Each jaw of a robot gripper moves in a slot of the front cover, and chips and coolant mist must not get in through it. This part closes the slot from below. Datum: the cover's centre, x along the travel.

- The slot is 38 × 8.6 mm with 2 mm corners, centred at (−0.5, 17.5).
- Under it, 1.2 mm from the cover, a ground steel face slides. Closed, it covers x −41 to 22 and y 8 to 25, and it travels 19 mm toward +x and 1 mm back.
- Along the face's inner edge, tooth gaps reach out to y 10.25.
- Drag must stay small beside a grip of 100 N.
- 8,000 a year.

The sliding face already lies under the slot all the time, so only the 1.2 mm gap round the slot needs closing. Greased felt 1.5 mm thick fills it with 0.3 mm of squeeze. It wipes the steel, holds its grease, and drags less than a rubber lip pressed on flat steel would.

The ring follows the slot's outline and is 2.4 mm wide. That is nearly all there is room for. Fully open, the steel begins at x −22 and the felt at −21.9; fully closed, the steel ends at 21 and the felt at 20.9. A wider ring would hang over an end and let dirt past. On the inner side it ends at y 10.8, clear of the tooth gaps.

A flat ring of 42.8 × 13.4 mm is cut from sheet with a steel-rule die and glued under the cover.

CAD program (FreeCAD, mm):

```python
"""Jaw wiper. Greased felt round a slot of the cover; the sliding steel face shuts the slot against it over the whole stroke.

The origin is the slot's centre, which lies at (-0.5, 17.5) from the cover's; the side at z = 1.5 is glued to the cover."""

import FreeCAD as App
import Part
from FreeCAD import Vector

STROKE, OVERTRAVEL = 19, 1  # each finger; its slide can go on past where the tips meet, so that they press on thin work too
WIPER_T, WIPER_WIDE = 1.5, 2.4
JAW_CORNER, JAW_TENON, JAW_TENON_W, JAW_PLAY = 2, 18, 8, 0.3
COVER_SLOT = (JAW_TENON + STROKE + OVERTRAVEL, JAW_TENON_W + 2 * JAW_PLAY)


def rounded_box(length, width, height, radius):
    """Box centred on the z axis, standing on z = 0, with its upright edges rounded."""
    box = Part.makeBox(length, width, height, Vector(-length / 2, -width / 2, 0))
    upright = [e for e in box.Edges if e.BoundBox.ZLength > height / 2]
    return box.makeFillet(radius, upright)


outer = rounded_box(*(size + 2 * WIPER_WIDE for size in COVER_SLOT), WIPER_T, JAW_CORNER + WIPER_WIDE)
slot = rounded_box(*COVER_SLOT, WIPER_T, JAW_CORNER)
wiper = outer.cut(slot)

result = wiper
Part.show(result)
```
